The lever of a panel switch turns 30° on this pin, 100,000 times in its life. The pin crosses a brass neck with a 7.0 mm bore, in a 2.0 mm drilled hole that is open at one side and ends blind 4.8 mm beyond the axis. The lever's ball, 6.8 mm across, has a 2.05 mm hole. A nut must run over the neck's 11.9 mm thread, so nothing may stand above the thread's root, about 5.4 mm from the axis. Forcing the lever against its stop can load the pin with 650 N across. It must not creep out, and 500,000 are made yearly.

Nothing outside can retain the pin, because a nut passes over its hole. It therefore has to grip the hole itself, yet leave the lever free.

I head it from boron bolt-steel wire, knurl one end, harden it to about 37 HRC so that the knurl bites the brass and the bearing resists wear, and plate it with zinc. The shank is 1.95 mm, a running fit in the lever. The knurled end is 2.15 mm across and 1.4 mm long, 0.15 mm over the drilled hole. It starts 3.6 mm from the axis, so it lies wholly in the wall and never touches the ball.

At 9.8 mm long, the pin bottoms in the blind end and stops 5.0 mm from the axis on the open side, below the thread. In double shear 650 N gives 650 / (2 x 2.99 mm²) = 109 MPa. A 0.2 mm chamfer leads it in.

The part in CadQuery (millimetres):

```python
"""Pivot pin. Origin at the leading end. Hardened; the other end is knurled, and bites into the bushing's hole."""

import cadquery as cq

PIN_D, PIN_L, PIN_CHAMFER, KNURL_D, KNURL_L = 1.95, 9.8, 0.2, 2.15, 1.4  # the knurl stands out as on a 2 mm grooved pin, to grip a drilled hole

pin = (
    cq.Workplane("XZ")
    .polyline([
        (0, 0), (PIN_D / 2 - PIN_CHAMFER, 0), (PIN_D / 2, PIN_CHAMFER), (PIN_D / 2, PIN_L - KNURL_L),
        (KNURL_D / 2, PIN_L - KNURL_L + PIN_CHAMFER), (KNURL_D / 2, PIN_L), (0, PIN_L),
    ])
    .close()
    .revolve(360, (0, 0, 0), (0, 1, 0))
)

result = pin
```
